- Encloses the encoder and terminals at the rear of a motor, IP65, and carries the signal receptacle.
- Datum: shaft axis, y up; z = 0 lies 0.8 mm behind the rim of the housing below, z rearward.
- Housing rim: 112 mm wide, from y = -56 to 96, corner radius 12. M4 threads at x = ±47, y = -47 and 87. A 1 mm gasket between must end at 0.8.
- Inside: plate 103 x 52 mm up to z = 30; terminals 62 mm wide, up to y = 61 and z = 51; encoder 58 mm across to z = 79; a cable looped round it to z = 81.
- Receptacle on top at x = -13.5, z = 62: flange 38 mm square, held from inside on a gasket 0.65 thick when pressed; hole 32.5, M3 at 29.4 pitch. Its shell stands 19.05 above the flange, and 15.9 must stay free outside.
- Room: to z = 130.
- Coolant, chips, knocks from plugs.
- 3,000 a year.

The receptacle settles the wall: 19.05 - 0.65 - 15.9 = 2.5 mm. A deep, thin shell like that is a die casting, in A380, with 1° of draft. The receptacle's hole is bored square to the sloping top, and its screws are countersunk so that the plug's nut runs past them.

The depth of 89 mm leaves 86.5 inside, about 5 mm behind the cable loop.

The four corners are notched by 17 mm, so the screws stand outside the sealed room. Their lugs have 4 mm under the screw heads; the upper pair rises to 17 mm round a recess for the head.

A pad at each corner, 12.3 mm square, reaches 0.8 mm below the rim and lands on the housing. The gasket is then squeezed by 20% whatever the screw torque. Pads and rim are cast 0.5 mm over and faced.

CAD program (build123d, mm):

```python
"""Cover."""

from functools import cache
from build123d import *

BODY, BODY_CORNER = 112, 12
HALF = BODY / 2
SKIN = 0.5
GASKET_GAP = 0.8
CLEARANCE_HOLE = {3: 3.4, 4: 4.5, 5: 5.5}
YOKE_AT = 60
END_RING_T = 7.5
YOKE_SHEET = 4
YOKE_SHEETS = 38
SHIM_T, SHIMS = 1, 4  # in the motor's yoke; here they only count toward COVER_AT
STACK_AT, STACK_L = YOKE_AT + END_RING_T, YOKE_SHEET * YOKE_SHEETS + SHIM_T * SHIMS
HOUSING_AT = STACK_AT + STACK_L + END_RING_T
HOUSING_L = 72
HOUSING_BACK = HOUSING_L + GASKET_GAP
SIGNAL_SHELL = (31.8, 38, 29.4, 32.5)
SIGNAL_X, SIGNAL_AT, SIGNAL_SINK = -13.5, 400, 6.3
SENSOR_AT = HOUSING_AT + HOUSING_BACK
SENSOR_L = 33.5
RAISED = 40  # above the body
COVER_SCREWS = [(x, y) for x in (-47, 47) for y in (-47, 87)]
COVER_AT, COVER_L, COVER_WALL, COVER_DRAFT = SENSOR_AT + SENSOR_L + GASKET_GAP, 89, 2.5, 1
NOTCH, UPPER_LUG, LOWER_LUG = 17, 17, 4
COVER_PAD = 12.3  # under each corner, sets the gasket's squeeze
UP = (Align.CENTER, Align.CENTER, Align.MIN)
DOWN = (Align.CENTER, Align.CENTER, Align.MAX)
SIGNAL_SEAT = Pos(SIGNAL_X, HALF + RAISED, 0) * Rot(COVER_DRAFT - 90, 0, 0) * Pos(0, COVER_AT - SIGNAL_AT)  # on the cover


def level(points, z):
    return [(x, y, z) for x, y in points]


def shell_screws(shell):
    return [(x * shell[2] / 2, y * shell[2] / 2) for x in (-1, 1) for y in (-1, 1)]


def body_outline(z, inset=0.0, raised=0):
    with BuildSketch(Plane.XY.offset(z)) as sketch:
        with Locations((0, raised / 2)):
            RectangleRounded(BODY - 2 * inset, BODY + raised - 2 * inset, BODY_CORNER - inset)
    return sketch.sketch


def cover_outline(inset):
    with BuildSketch() as outline:
        with Locations((0, RAISED / 2)):
            Rectangle(BODY - 2 * inset, BODY + RAISED - 2 * inset)
            with GridLocations(BODY, BODY + RAISED, 2, 2):
                RectangleRounded(2 * (NOTCH + inset), 2 * (NOTCH + inset), 3 + inset, mode=Mode.SUBTRACT)
        rim = [v for v in outline.vertices() if abs(v.X) > HALF - inset - 0.1 or abs(v.Y - RAISED / 2) > HALF + RAISED / 2 - inset - 0.1]
        fillet(rim, 4.5 - inset / 2)
    return outline.sketch


def cover_pads(size, z=0.0):
    """A square on each corner of the cover, size in from both sides."""
    with BuildSketch(Plane.XY.offset(z)) as pads:
        with Locations((0, RAISED / 2)):
            with GridLocations(BODY, BODY + RAISED, 2, 2):
                RectangleRounded(2 * size, 2 * size, 0.5)
    return pads.sketch


@cache
def cover_casting():
    with BuildPart() as casting:
        extrude(cover_outline(0), COVER_L, taper=COVER_DRAFT)
        fillet(casting.edges().group_by(Axis.Z)[-1], 2)
        with BuildPart():  # screw lugs in the notches, tall above and low below
            extrude(body_outline(0, raised=RAISED), UPPER_LUG, taper=COVER_DRAFT)
            with Locations((0, -HALF, LOWER_LUG)):
                Box(BODY, BODY, UPPER_LUG, align=UP, mode=Mode.SUBTRACT)
        extrude(body_outline(0, raised=RAISED), -SKIN)
        extrude(cover_pads(COVER_PAD + SKIN, -SKIN) & body_outline(-SKIN, raised=RAISED), GASKET_GAP, dir=(0, 0, -1))
        with BuildPart(mode=Mode.SUBTRACT) as room:
            extrude(cover_outline(COVER_WALL), COVER_L - COVER_WALL, taper=COVER_DRAFT)
            fillet(room.edges().group_by(Axis.Z)[-1], 1)
            extrude(cover_outline(COVER_WALL), -SKIN)
        with Locations(*level(COVER_SCREWS[1::2], LOWER_LUG)):
            Cone(4.4, 5, UPPER_LUG - LOWER_LUG, align=UP, mode=Mode.SUBTRACT)
    return casting.part


with BuildPart() as cover:
    add(cover_casting())
    split(bisect_by=Plane.XY.offset(-GASKET_GAP))
    with Locations((0, RAISED / 2)):  # the gasket's face, between the pads
        Box(BODY - 2 * COVER_PAD, 2 * BODY, GASKET_GAP, align=DOWN, mode=Mode.SUBTRACT)
        Box(2 * BODY, BODY + RAISED - 2 * COVER_PAD, GASKET_GAP, align=DOWN, mode=Mode.SUBTRACT)
    with Locations(*level(COVER_SCREWS, LOWER_LUG)):
        Hole(CLEARANCE_HOLE[4] / 2, LOWER_LUG + GASKET_GAP)
    with Locations(SIGNAL_SEAT):
        Hole(SIGNAL_SHELL[3] / 2, COVER_WALL + 1)
        with Locations(*shell_screws(SIGNAL_SHELL)):
            CounterSinkHole(CLEARANCE_HOLE[3] / 2, SIGNAL_SINK / 2, COVER_WALL + 1, 90)

result = cover.part
```
